- Holds the lower end of a fixed gear pin in a moulded deck of glass-filled nylon, in a small servo.
- Datum: floor of the deck's recess, on the pin's axis, z up. The recess is 1.7 mm deep, with a 0.15 mm lead-in at its mouth; its width can be chosen, up to 8 mm.
- The pin is hardened steel, 1.99 mm thick, and stands on z 0. It is pushed in from above by hand and must not wobble.
- A steel pinion turns on the pin, with its lower end at z 1.95. It should run against this piece, and not on the nylon.
- Side load at stall: 290 N. The nylon may see 35 MPa.
- It must not turn or lift out.
- Greased; −10 to 60 °C. Quantity: 50,000 a year.

Set straight into the nylon, the pin would press on it with 290/(2 × 1.7) = 85 MPa, more than twice what is allowed. Between the recess's lead-in and the bush's own 0.15 mm chamfer, 1.4 mm carries the load, so the limit of 35 MPa asks for a diameter of about 6 mm. I take a 6.5 mm recess, which gives 32 MPa.

Brass C360 is quick to turn, and a steel pinion can run against it. The outside is knurled to 6.59 mm, so the crests bite into the recess and stop the bush from turning or lifting. Both outer edges are chamfered, so either end can lead.

The bore is reamed to 2.0 mm, 0.01 mm over the pin: a push fit with hardly any wobble. Its lead-in is only 0.15 mm, because every tenth of its short length is needed to hold the pin.

At 1.9 mm long, the bush stands 0.2 mm above the deck and gives the pinion a metal face to run on.

The part in CadQuery (millimetres):

```python
"""Deck bush."""

import cadquery as cq

MIDDLE_PIN_D = 2
DECK_BUSH_SEAT = 6.5  # seat: its cored hole
DECK_BUSH_LENGTH = 1.9
DECK_BUSH_LEAD = 0.15
BUSH_KNURL = 0.09
EDGE = 0.15

# knurled all round, and drawn plain at the knurl's crest
result = (
    cq.Workplane("XY")
    .circle((DECK_BUSH_SEAT + BUSH_KNURL) / 2)
    .extrude(DECK_BUSH_LENGTH)
    .faces("<Z or >Z")
    .edges()
    .chamfer(EDGE)
    .faces(">Z")
    .workplane()
    .hole(MIDDLE_PIN_D)
    # chamfered at both mouths of its bore
    .faces("<Z or >Z")
    .edges(cq.selectors.RadiusNthSelector(0))
    .chamfer(DECK_BUSH_LEAD)
)
```
